This is the lower plate of a dial caliper's gear movement. It carries three arbors and is screwed to the slider. Datum: the needle's axis, x along the beam, y across it.

- Rack pinions at (±9.00, 0.09), journals 1.57 mm. Tooth ends below and the wheel above are 1.10 mm apart; leave 0.1 mm of end play.
- Needle pinion at (0, 0), pivot 1.97 mm.
- Two pillars at (0, ±5), with 2.05 mm spigots to be pressed in.
- Tapped M1.6 holes in the slider at (0, 10.3) and (±2.6, -10.3).

The fitter must be able to shift the plate 0.2 mm either way in y, to set the pinions into a fixed rack. The cover around it leaves a slot 34 x 16 mm along x, crossed by an opening 10.8 x 24.2 mm. Tooth loads are under 1 N. The pivots get one drop of clock oil for life. We build 30,000 a year.

Loads are tiny, so bearings and position decide this plate. I stamp it from 1 mm C260 brass, which runs well against steel pivots and leaves the 0.1 mm of end play.

The body is a 23 mm disc cut to 15 mm wide, enough to surround the pinion bearings at ±9 mm. A bar 10 x 23.4 mm crosses it to reach the screws, and fits the opening with room for the shift.

The three screw holes are slots 1.8 mm wide, open at the plate's edge. Their inner ends leave the M1.6 screws 0.3 mm of travel either way in y, so the whole movement slides into mesh and is then clamped.

Bearing holes are 1.6 mm for the pinions and 2 mm for the needle, each 0.03 mm over its pivot. They are sized after stamping, in one jig, because their spacing sets the gear meshes. Each has a 0.2 mm countersink on top to keep the oil. The pillar holes are 2 mm, for a press fit.

CAD program (FreeCAD, mm):

```python
"""Main plate."""

import FreeCAD as App
import Part
from FreeCAD import Vector
from math import pi, sqrt

TENTH = 2.54
CHANNEL_HIGH = 4.5
SCREW_Y = 10.3
SMALL_HOLE = 1.8
MODULE = 0.3
SHIFT = 0.35
PINION_Z, WHEEL_Z, CENTRE_Z = 12, 49, 11
PITCH = TENTH * WHEEL_Z / CENTRE_Z / PINION_Z
RACK_W = 2.8
BORE = 2
JOURNAL_BORE = 1.6
PINION_R = PITCH * PINION_Z / (2 * pi)
CENTRES = MODULE * (WHEEL_Z + CENTRE_Z) / 2
PITCH_LINE = CHANNEL_HIGH - RACK_W + MODULE
ARBOR_Y = PITCH_LINE - SHIFT * MODULE - PINION_R
ARBOR_X = sqrt(CENTRES**2 - ARBOR_Y**2)
PLATE_T = 1
PLATE_D = 23
PLATE_W = 15
PLATE_BAR = (10, 23.4)
OIL_SINK = 0.2
ARBORS = [(-ARBOR_X, ARBOR_Y), (ARBOR_X, ARBOR_Y)]
PILLARS = [(0, 5), (0, -5)]
PLATE_SCREWS = [(0, SCREW_Y), (-2.6, -SCREW_Y), (2.6, -SCREW_Y)]
MESH_FLOAT = 0.2  # the plate's screws stand in slots, so that the pinions can be set into mesh


def prism(curves):
    """A closed outline in XY, raised to the plate's thickness"""
    wire = Part.Wire([c.toShape() for c in curves])
    return Part.Face(wire).extrude(Vector(0, 0, PLATE_T))


def round_corners(body, radius):
    """Fillets on all the upright edges"""
    return body.makeFillet(radius, [e for e in body.Edges if e.BoundBox.ZLength > PLATE_T / 2])


def bridge():
    """The plate's body without its bar; its ends are arcs about the needle"""
    r, y = PLATE_D / 2, PLATE_W / 2
    x = sqrt(r**2 - y**2)
    body = prism([
        Part.LineSegment(Vector(-x, -y, 0), Vector(x, -y, 0)),
        Part.Arc(Vector(x, -y, 0), Vector(r, 0, 0), Vector(x, y, 0)),
        Part.LineSegment(Vector(x, y, 0), Vector(-x, y, 0)),
        Part.Arc(Vector(-x, y, 0), Vector(-r, 0, 0), Vector(-x, -y, 0)),
    ])
    return round_corners(body, 1)


def slot(x, y):
    """A screw's slot along Y, centred on x, y"""
    r = SMALL_HOLE / 2
    low, high = y - (1 + MESH_FLOAT), y + (1 + MESH_FLOAT)
    return prism([
        Part.LineSegment(Vector(x + r, low, 0), Vector(x + r, high, 0)),
        Part.Arc(Vector(x + r, high, 0), Vector(x, high + r, 0), Vector(x - r, high, 0)),
        Part.LineSegment(Vector(x - r, high, 0), Vector(x - r, low, 0)),
        Part.Arc(Vector(x - r, low, 0), Vector(x, low - r, 0), Vector(x + r, low, 0)),
    ])


def bearings(body, arbor_bore):
    """The pillars' holes, and three bearings with sinks that keep their drop of clock oil"""
    for x, y in PILLARS:
        body = body.cut(Part.makeCylinder(BORE / 2, PLATE_T + 2, Vector(x, y, -1)))
    for places, d in ((ARBORS, arbor_bore), ([(0, 0)], BORE)):
        for x, y in places:
            body = body.cut(Part.makeCylinder(d / 2, PLATE_T + 2, Vector(x, y, -1)))
            sink = Part.makeCone(d / 2, d / 2 + OIL_SINK, OIL_SINK, Vector(x, y, PLATE_T - OIL_SINK))
            body = body.cut(sink)
    return body


bar_x, bar_y = PLATE_BAR
bar = round_corners(Part.makeBox(bar_x, bar_y, PLATE_T, Vector(-bar_x / 2, -bar_y / 2, 0)), 0.6)
plate = bridge().fuse(bar).removeSplitter()
for x, y in PLATE_SCREWS:
    plate = plate.cut(slot(x, y * (SCREW_Y + 1) / SCREW_Y))
plate = bearings(plate, JOURNAL_BORE)

result = plate
Part.show(result)
```
